Design the cover that keeps a cart carrier's wet drive wheel out of its electrics bay. It turns with the steering, 90 degrees each way. Datum: floor z = 0, steering axis x = y = 0.

- Wheel: 200 x 50 mm, centred, axle along x at z = 100. Screw heads reach x = 33.
- Drive leg: face at x = -36, lower end at z = 40, carrying a gearbox flange 112 mm across and 8 thick. Wheel and cover slide on together from +x.
- Two steel arms: y = 68 to 98 each side, z = 192 to 217, with M5 threads in their end faces at x = ±18, z = 204.5.
- Steering gear above: underside at z = 217, with screw heads down to z = 212 within 53 mm of the steering axis.
- Bay floor: 236 mm hole, z = 30 to 36.4. On it lies a 2 mm rubber lip, bore 226.
- Eight M6 cap screws on a 50 mm circle, on the wheel's +x face, must be reachable, and the way in must close again.

Loads are spray and the lip's drag. 150 a year.

The shape is an arch over the wheel on a round disc. It needs ears, ribs and a true rim in one piece, so I accept a mould, in ABS with 2.5 mm walls and 0.5 to 1 degree of draft. Slides form the two side openings; the ears' four screw holes also lie across the draw, and are drilled afterwards.

The arch has a 107 mm outer radius, which leaves 4.5 mm round the tyre and passes under the arms. The disc is 228 mm across: it presses the 226 mm lip out by 1 mm all round and clears the floor's hole by 4. A tapered edge below leads it into the lip. The disc's top, at z = 39.5, passes under the leg with 0.5 mm to spare.

The bore of 112.6 mm slides over the gearbox flange with 0.3 mm all round. Left open, that gap would let spray seep into the bay, so a 4 mm bead of neutral-cure silicone closes it, laid in the corner between flange and leg just before the cover slides on. With its 1 degree of draft the cover's wall comes to rest 0.1 mm off the leg below the bore and 2.1 mm above it, and so squeezes the bead all round. Taking the cover off tears the bead; its remains are then scraped off and a new one is laid. Opposite, a 64 mm hole uncovers the screws, whose heads span 60; a blind grommet shuts it.

Two ears lie on the arms' end faces, each backed by two 1.6 mm ribs. Their 6 mm holes give the M5 screws some play.

The part in CadQuery (millimetres):

```python
"""Wheel house. It shuts the drive wheel out of the electrics bay: it closes round the gearbox's flange, and its disc turns in the floor's seal."""

import math
import cadquery as cq

WHEEL_D = 200
AXLE_Z = WHEEL_D / 2
GEAR_Z = 217
FORK_X = -36
FORK_EAR = 25
ARM_W = 30
ARM_Y = 83
HOUSE_R, HOUSE_X, HOUSE_T, HOUSE_EDGE, HOUSE_DRAFT, HOUSE_SCREWS, HOUSE_PLUG = 107, 41, 2.5, 15, 1, [-18, 18], 64
HOUSE_DISC = 228
HOUSE_Z = (32, 37)
GEARBOX_FLANGE = 112
HOUSE_BORE = GEARBOX_FLANGE + 0.6


def level(z):
    return cq.Workplane("XY", origin=(0, 0, z))


def house_form(wall):
    """The wheel house's outside (wall 0) or its inside: an arch on a rimmed disc."""
    (rim, floor), slope = HOUSE_Z, math.tan(math.radians(HOUSE_DRAFT))
    radius = HOUSE_R - wall
    arch_y = radius * math.cos(math.radians(HOUSE_DRAFT))
    arch_z = AXLE_Z + radius * math.sin(math.radians(HOUSE_DRAFT))
    foot = arch_y + (arch_z - floor) * slope
    arch = (
        cq.Workplane("YZ", origin=(-HOUSE_R, 0, 0))
        .moveTo(-foot, floor)
        .lineTo(foot, floor)
        .lineTo(arch_y, arch_z)
        .threePointArc((0, AXLE_Z + radius), (-arch_y, arch_z))
        .close()
        .extrude(2 * HOUSE_R)
    )
    # the drafted ends, as a wedge across the arch
    back, front, height = FORK_X + wall, HOUSE_X - wall, 2 * HOUSE_R
    ends = (
        cq.Workplane("XZ", origin=(0, HOUSE_DISC, 0))
        .polyline([
            (back, floor),
            (front, floor),
            (front - height * slope, floor + height),
            (back + height * slope, floor + height),
        ])
        .close()
        .extrude(2 * HOUSE_DISC)
    )
    form = arch.intersect(ends).faces("<X or >X").edges("not <Z").fillet(HOUSE_EDGE - wall)
    disc = level(rim).circle(HOUSE_DISC / 2 - wall).extrude(floor + HOUSE_T - wall - rim, taper=HOUSE_DRAFT)
    return form.union(disc)


def house_blank():
    """The outside with an ear to each of the fork's arms, and two ribs behind each ear."""
    ear, arms_z = ARM_Y + (ARM_W + HOUSE_T) / 2, GEAR_Z - FORK_EAR
    slope = math.tan(math.radians(HOUSE_DRAFT / 2))
    # the ears measure 50 x HOUSE_T at arms_z, the ribs 1.6 at their top
    ears = (
        level(arms_z - 60)
        .pushPoints([(0, -ear), (0, ear)])
        .rect(50 + 2 * 60 * slope, HOUSE_T + 2 * 60 * slope)
        .extrude(60 + FORK_EAR - 3, taper=HOUSE_DRAFT / 2)
    )
    ribs = (
        level(arms_z - 12 - 45)
        .pushPoints([(-14, 0), (14, 0)])
        .rect(1.6 + 2 * 45 * slope, 2 * ear + 2 * 45 * slope)
        .extrude(45, taper=HOUSE_DRAFT / 2)
    )
    return house_form(0).union(ears).union(ribs)


r, rim = HOUSE_DISC / 2, HOUSE_Z[0]
house = house_blank().cut(house_form(HOUSE_T))

# a lead-in for the seal's lip
lip = (
    cq.Workplane("XZ")
    .polyline([(r, rim), (r - HOUSE_T, rim), (r - HOUSE_T + 0.2, rim - 1.5), (r - 1.2, rim - 1.5)])
    .close()
    .revolve(360, (0, 0, 0), (0, 1, 0))
)
house = house.union(lip)

axle = cq.Workplane("YZ", origin=(0, 0, AXLE_Z))
house = house.cut(axle.circle(HOUSE_BORE / 2).extrude(-HOUSE_X))  # a bead of silicone, laid round the flange at fitting, closes the gap
house = house.cut(axle.circle(HOUSE_PLUG / 2).extrude(HOUSE_X))  # the hub's screws are driven through here
for s in (-1, 1):
    screws = (
        cq.Workplane("XZ", origin=(0, s * (ARM_Y + ARM_W / 2), 0))
        .pushPoints([(x, GEAR_Z - FORK_EAR / 2) for x in HOUSE_SCREWS])
        .circle(6 / 2)
        .extrude(-s * HOUSE_T)
    )
    house = house.cut(screws)

result = house
```
